This upright carries the lamps, buzzer and push button of a toy pedestrian crossing. Datum: the middle of its foot on the deck, seen from the front, with the road to the left.

Three circuit boards, all 24 mm wide, lie flat against its front. Each has two M3 holes, 16 apart. The lamp board lies level, holes 25 left and centred 108 up; it runs from 13 to 59 left. The buzzer board's holes are 83 up and it covers 63 to 95. The button board's are 40.5 up, covering 28.5 to 60.5. Solder pins stand 1.8 mm off their backs, within 14 mm of width.

The lamp and buzzer boards' leads, with plugs of up to 12.4 x 6, go to the rear near the top; the button's goes round the post's left edge near the foot. The deck is 3 mm thick, with two slots of 7 x 2.96 at 23 pitch for the post; a 3 mm cross plate at the foot needs a notch 6 high. The button takes 0.74 N, 51 up. One per kit, 3,000 kits a year.

The boards set the outline. The post is 24 mm wide like them, and a head 24 high reaches 61 to the left, 2 mm past the lamp board, with its top at 120. It is one piece of laser-cut 3 mm plywood.

Pins 1.8 mm long would hold the boards off the wood, so each board gets two windows: 6 x 10 behind its socket and one 14 wide behind its other parts. Strips 5 mm wide remain at the post's edges. The button's push puts about 33 N mm on the section at the top of the foot's notch, where 24 mm of wood is left: 0.9 MPa.

An 11 x 15.5 opening at 109 up lets the lamp and buzzer plugs through, so their leads run down behind the post.

The foot flares to 30 mm, with two tabs 7.04 long at 23 pitch. Between them a notch 2.96 wide and 6 high drops over the cross plate, which takes the push front to back.

The model, in OpenSCAD:

```openscad
// Crossing mast.

$fn = 96;

T = 3.0;  // set to the measured thickness of each batch of sheet
GRIP = 0.04;  // a tab is so much longer than its slot, so that a thumb seats it
SLOT = T - GRIP;  // width of the slots and laps that hold a post upright
TAB = 7;
TAB_PITCH = 23;
M3_HOLE = 3.2;
FLARE = 13;
HALF_LAP = 6;
MAST_WIDTH = 24;
MAST_HEIGHT = 120;
MAST_REACH = 61;
// x, y, turn
MAST_SIGNAL = [-25, 108, 180];
MAST_BUZZER = [0, 83, -90];
MAST_BUTTON = [0, 40.5, 90];
MAST_EYE = [0, 109, 11, 15.5];  // cable window: x, height, width, length
MODULE_WIDTH = 24;
MODULE_HOLES = 16;
PIN_WINDOW = [6, 10];
PIN_WINDOW_X = -4.4;
SHORT_RELIEF = [3, 19];
LONG_RELIEF = [7, 31];
RELIEF_WIDTH = 14;
FOOT = (TAB_PITCH + TAB + GRIP) / 2;
ARCH = (TAB_PITCH - TAB - GRIP) / 2;

function unit(v) = v / norm(v);

// Arc of radius r that rounds the convex corner p between its neighbours a and b, counterclockwise.
function rounded(a, p, b, r) =
    let (
        u = unit(a - p),
        v = unit(b - p),
        angle = acos(u * v),
        centre = p + unit(u + v) * r / sin(angle / 2),
        start = p + u * r / tan(angle / 2) - centre,
        from = atan2(start.y, start.x),
        steps = $fn / 4
    )
    [for (i = [0:steps])
        let (t = from + (180 - angle) * i / steps)
        centre + r * [cos(t), sin(t)]];

// A face through corners [x, y] or [x, y, radius], counterclockwise.
module outline(corners) {
    n = len(corners);
    xy = [for (c = corners) [c.x, c.y]];
    polygon([for (i = [0:n - 1])
        each len(corners[i]) > 2
            ? rounded(xy[(i + n - 1) % n], xy[i], xy[(i + 1) % n], corners[i][2])
            : [xy[i]]]);
}

// Right half of the post's foot: the half-lap for a cross plate, and a tab.
function foot() = [
    [SLOT / 2, HALF_LAP], [SLOT / 2, 0],
    [ARCH, 0], [ARCH, -T], [FOOT, -T, 0.5], [FOOT, 0]
];

// The flared foot, from the post's left edge round to its right.
function post_foot(width) =
    let (half = concat(foot(), [[width / 2, FLARE]]))
    concat(
        [for (i = [len(half) - 1:-1:0])
            let (c = half[i])
            len(c) > 2 ? [-c.x, c.y, c[2]] : [-c.x, c.y]],
        half
    );

// Two screw holes, and the windows that clear a module's soldered leads.
module module_seat(at, relief) {
    translate([at.x, at.y]) rotate(at[2]) {
        for (y = [-1, 1] * MODULE_HOLES / 2)
            translate([0, y]) circle(d = M3_HOLE);
        translate([PIN_WINDOW_X, 0])
            square(PIN_WINDOW, center = true);
        translate([relief[0], -RELIEF_WIDTH / 2])
            square([relief[1] - relief[0], RELIEF_WIDTH]);
    }
}

edge = MAST_WIDTH / 2;
chin = MAST_HEIGHT - MODULE_WIDTH;

module mast() {
    linear_extrude(height = T)
        difference() {
            outline(concat(post_foot(MAST_WIDTH), [
                [edge, MAST_HEIGHT, 3],
                [-MAST_REACH, MAST_HEIGHT, 3],
                [-MAST_REACH, chin, 3],
                [-edge, chin]
            ]));
            module_seat(MAST_SIGNAL, LONG_RELIEF);
            module_seat(MAST_BUZZER, SHORT_RELIEF);
            module_seat(MAST_BUTTON, SHORT_RELIEF);
            translate([MAST_EYE[0], MAST_EYE[1]])
                square([MAST_EYE[2], MAST_EYE[3]], center = true);
        }
}

mast();
```
